- Cap over the spinning laser rangefinder on top of a robot vacuum; it turns with it at 330 rpm.
- Datum: the axis of rotation; z from the floor, y along the laser's view.
- Rotor below: flat shoulder at z 77, 29 mm in radius, with a spigot of 27.35 mm radius up to z 79.
- Rangefinder inside: body within 22.5 mm of the axis, top at z 92. Two lenses, 7 mm across, at x ±11, z 86.7, reach to y 22, where their outer edges are 26.4 mm from the axis. Nothing may stand before them or reflect the beam back.
- Fixed surround: inner radius 31.4 mm, roof at z 97.2.
- Household dust, no load but its own spin.
- 30,000 a year.

Little loads this cap: at 330 rpm its rim sees 0.029 m × 34.6² = 35 m/s², under 4 g. Low mass and true running matter more, so it is a plain round cup in ABS with 1.5 mm walls, injection moulded through the centre of its top.

Its outside radius is 29 mm and its top is at z 95.5, which leaves 2.4 mm to the surround at the side and 1.7 mm above. Inside, the roof at z 94 clears the rangefinder by 2 mm.

The lowest 2 mm of the bore is straight, 27.5 mm in radius. It fits the spigot with 0.15 mm for glue and centres the hood. Above that the wall leans inward for the mould.

The lenses look out through two open holes of 9 mm, formed by one slide. A clear pane would keep out more dust, but it would throw part of the beam back.

A round spigot alone would leave the hood's angle free. The holes lie some 26 mm ahead of the axis, so one degree of turn (0.45 mm), on top of the 0.6 mm that the lenses themselves can stand aside, would bring the holes' edges before them. A notch in the hood's lower edge therefore fits over a rib on the rotor's shoulder. It is at the front, midway between the lenses, 2.1 mm wide and 2 mm high, and the slide that forms the holes forms it too. There the key holds the holes to within 0.1 mm sideways; at the rear, the glue gap would still let them swing 0.3 mm. The rib is asked of the rotor's designer: 2 mm wide and 1.8 mm high, from the spigot out to a radius of 28.8 mm.

The holes' 9 mm leaves 1 mm round each lens. The rangefinder's two screws, 20 mm apart and 30 mm behind the lenses' faces, have 0.2 mm of play all round, which can swing the lenses 0.6 mm aside; with the hood's 0.1 mm that makes 0.7 mm. Holes of 7.4 mm would leave only 0.2 mm, and fall 0.5 mm short.

The part in CadQuery (millimetres):

```python
"""Lidar hood."""

import cadquery as cq

WALL = 2
RIB_BLEND = 0.6
SIDES = (1, -1)  # right, left
LENS_X = 11
LENS_Z = 86.7
HEAD_R = 29
HEAD_Z = (77, 95.5)
LENS_HOLE = 9  # leaves 1 round each lens
NOTCH = (2.1, 2)  # width and height; it fits over a rib on the rotor's shoulder, 2 wide and 1.8 high


low, high = HEAD_Z
profile = (
    cq.Sketch()
    .polygon([
        (HEAD_R - 1.5, low),
        (HEAD_R, low),
        (HEAD_R - 0.2, high),
        (0, high),
        (0, high - 1.5),
        (HEAD_R - 1.7, high - 1.5),
        (HEAD_R - 1.5, low + WALL),
        (HEAD_R - 1.5, low),
    ])
    .vertices(cq.selectors.NearestToPointSelector((HEAD_R - 0.2, high, 0)))
    .fillet(1.5)
    .reset()
    .vertices(cq.selectors.NearestToPointSelector((HEAD_R - 1.7, high - 1.5, 0)))
    .fillet(RIB_BLEND)
    .reset()
)
hood = cq.Workplane("XZ").placeSketch(profile).revolve(360, (0, 0, 0), (0, 1, 0))

lenses = (
    cq.Workplane("XZ", origin=(0, 20, 0))
    .pushPoints([(s * LENS_X, LENS_Z) for s in SIDES])
    .circle(LENS_HOLE / 2)
    .extrude(20 - HEAD_R - 1)
)
hood = hood.cut(lenses)

half, top = NOTCH[0] / 2, low + NOTCH[1]
notch = (
    cq.Workplane("XZ", origin=(0, 20, 0))
    .polyline([(-half, low - 1), (half, low - 1), (half, top), (-half, top)])
    .close()
    .extrude(20 - HEAD_R - 1)
)
hood = hood.cut(notch)  # sets the hood's angle

result = hood
```
